Ten roller pins of a peristaltic pump stand on a disc, which turns them at up to 48 rpm and must throw spilt water or ethanol outward, away from the bearings below. The pins stand on a 53 mm circle, with 3 mm ends, 4 mm shoulders and 14 mm rollers, and each loads the disc with up to 40 N sideways. At the centre are a 10 mm spindle with a shoulder below, a 3 mm cross pin, 14 long, whose axis is 2 above that shoulder and which passes on 1 N m, and a 20 mm hub that stands on the disc; the disc runs in a pit 71 mm across, and liquid must be able to fall past its edge; 2,000 are needed a year.

The rollers reach out to a radius of 33.5 mm, so a disc of 68 mm just covers them and leaves about 1.5 mm to the pit's wall for liquid to fall through. It is 4 mm thick 6061 aluminium, laser cut, with the seats for spindle and pins reamed to size and the surface anodised against the liquid.

The cross pin lies in a slot of 16.5 x 3.3 mm across the bore. It drives there with about 1000 / 12 = 83 N a side. The slot is shorter than the hub's 20 mm, so the hub covers it and no opening is left through which a spill could reach the spindle.

The ten 3 mm holes have a small countersink on one face only. The disc is fitted with that face down. The pins' shoulders then bear on a full ring of metal at the upper face, which keeps them square.

The part in build123d (millimetres):

```python
"""Lower disc. Fitted with its countersinks down, so that the pins' shoulders bear on a full ring."""

from math import cos, radians, sin
from build123d import *

UP = (Align.CENTER, Align.CENTER, Align.MIN)


def polar(r, angle, about=(0, 0)):
    return about[0] + r * cos(radians(angle)), about[1] + r * sin(radians(angle))


SEAT_D = 10
CROSS_PIN = 3
CROSS_PIN_L = 14
ROLLERS = 10
PIN_CIRCLE = 26.5
DISC_D = 68
LOWER_DISC_T = 4
PIN_END = 3
PINS = [polar(PIN_CIRCLE, 360 * i / ROLLERS) for i in range(ROLLERS)]
DRIVE_SLOT = (CROSS_PIN_L + 2.5, CROSS_PIN + 0.3)  # wholly under the hub, so that the disc sheds spills into the well


def make_disc(thick):
    with BuildPart() as disc:
        Cylinder(DISC_D / 2, thick, align=UP)
        Hole(SEAT_D / 2)
        with Locations(*[(*p, thick) for p in PINS]):
            CounterSinkHole(PIN_END / 2, PIN_END / 2 + 0.3, counter_sink_angle=90)
    return disc.part


with BuildPart() as disc:
    add(make_disc(LOWER_DISC_T))
    with BuildSketch():  # takes the spindle's cross pin
        SlotOverall(*DRIVE_SLOT)
    extrude(amount=LOWER_DISC_T, mode=Mode.SUBTRACT)

result = disc.part
```
